In a cart's swing arm, the leg reaches from the pivot tube out to the wheel. Take the pivot tube's outer face as zero; that tube is 20 mm square. A steel axle block, 20 mm wide and 40 mm high, begins at 194 mm, a shock absorber's bracket stands on top with its bolt at 154 mm, and a 15 mm diagonal brace lands on one side at 25 degrees, its axis at 193 mm. The wheel's middle is at 273 mm, and in the worst drop it pushes up with 700 N. The motor's lead comes in through a 13 mm hole in the block, on the leg's axis, and has to leave on the brace's side; its rigid plug is 11 mm thick and 36 mm long. Mud and water are normal. Six hundred legs are needed each year.

Everything that meets the leg is steel and welded to it, and the lead needs a way inside, so a square tube suits: S235, 20 × 20 × 1.2 mm, sawn square to 194 mm. Its 17.6 mm bore takes the 11 mm plug.

The largest bending is at the shock's bolt: 700 N × 119 mm = 83 N m. With a section modulus of about 485 mm³ that gives 172 MPa against a yield of 235. The margin is modest, but the bracket's foot adds stiffness there.

The plug can't turn a sharp corner, so it leaves by a long slot, 48 × 13 mm, centred at 147 mm. This happens to be where the leg works hardest. I therefore mill it in the side wall at mid-height, where bending stress is lowest; it costs only about 4% of the stiffness. In the top or bottom wall it would take away metal that carries the load.

The brace decides how far out the slot may run: its foot begins at 193 − 7.5 / sin 25° = 175 mm. A slot centred 10 mm further out would end at 181 mm, and the brace's near wall would stand over the opening, where it can't be welded. Mine ends at 171 mm, 4 mm short of the brace; it still passes the shock's bolt, so the stress stays at 172 MPa. The lead, tied along the brace, bends about 5 degrees away from it to clear the slot's end.

The leg's floor lies 2.3 mm below the slot's lower edge, so without drains water and mud would stay inside and rust the thin wall. I therefore drill 6 mm holes through both the top and bottom walls near each end: 20 mm from the pivot tube, where bending is small, and 10 mm from the axle block. One end alone won't do, because a full load tips the floor toward the pivot, while on an empty cart it falls up to 2 degrees toward the wheel. At the outer holes the bending is 700 N × 89 mm = 62 N m, and the drilled tube's section modulus about 380 mm³. That gives 164 MPa, less than at the shock's bolt, even without the bracket's foot, which runs on to the block and stiffens the leg here. The foot also covers the upper hole; the lower one drains. With both walls drilled, the same leg serves either side of the cart.

CAD program (FreeCAD, mm):

```python
"""Arm leg: z runs outward from the pivot tube's outer face, the brace is on the -x side, and top and bottom are the y walls.

PIVOT_Y, BLOCK_Y and LEG_SLOT_Y are measured from the cart's middle, 132 mm inward of that face.
"""

import FreeCAD as App
import Part
from FreeCAD import Vector

TUBE, TUBE_WALL, TUBE_R = 20, 1.2, 2
PIVOT_Y = 122
BLOCK_Y = 326
BLOCK_CABLE = 13
LEG_L = BLOCK_Y - PIVOT_Y - TUBE / 2
LEG_SLOT_Y, LEG_SLOT_L, LEG_SLOT_W = 279, 48, BLOCK_CABLE  # way for the motor lead and its plug; it ends short of the brace's foot
LEG_DRAIN_D, LEG_DRAINS = 6, (20, LEG_L - 10)  # along z, near both ends, as the leg tips either way with the load


def rounded_bar(w, h, length, r):
    bar = Part.makeBox(w, h, length, Vector(-w / 2, -h / 2, 0))
    corners = [e for e in bar.Edges if e.BoundBox.ZLength > length / 2]
    return bar.makeFillet(r, corners)


def tube(w, h, length, wall, r=TUBE_R):
    return rounded_bar(w, h, length, r).cut(rounded_bar(w - 2 * wall, h - 2 * wall, length, r - wall))


leg = tube(TUBE, TUBE, LEG_L, TUBE_WALL)

slot_z = LEG_SLOT_Y - PIVOT_Y - TUBE / 2
y = LEG_SLOT_W / 2
low, high = slot_z - LEG_SLOT_L / 2, slot_z + LEG_SLOT_L / 2
slot = Part.Wire([
    Part.LineSegment(Vector(0, y, low + y), Vector(0, y, high - y)).toShape(),
    Part.Arc(Vector(0, y, high - y), Vector(0, 0, high), Vector(0, -y, high - y)).toShape(),
    Part.LineSegment(Vector(0, -y, high - y), Vector(0, -y, low + y)).toShape(),
    Part.Arc(Vector(0, -y, low + y), Vector(0, 0, low), Vector(0, y, low + y)).toShape(),
])
leg = leg.cut(Part.Face(slot).extrude(Vector(-TUBE, 0, 0)))

for z in LEG_DRAINS:
    # through top and bottom, so that the leg serves either side
    leg = leg.cut(Part.makeCylinder(LEG_DRAIN_D / 2, 2 * TUBE, Vector(0, -TUBE, z), Vector(0, 1, 0)))

result = leg
Part.show(result)
```
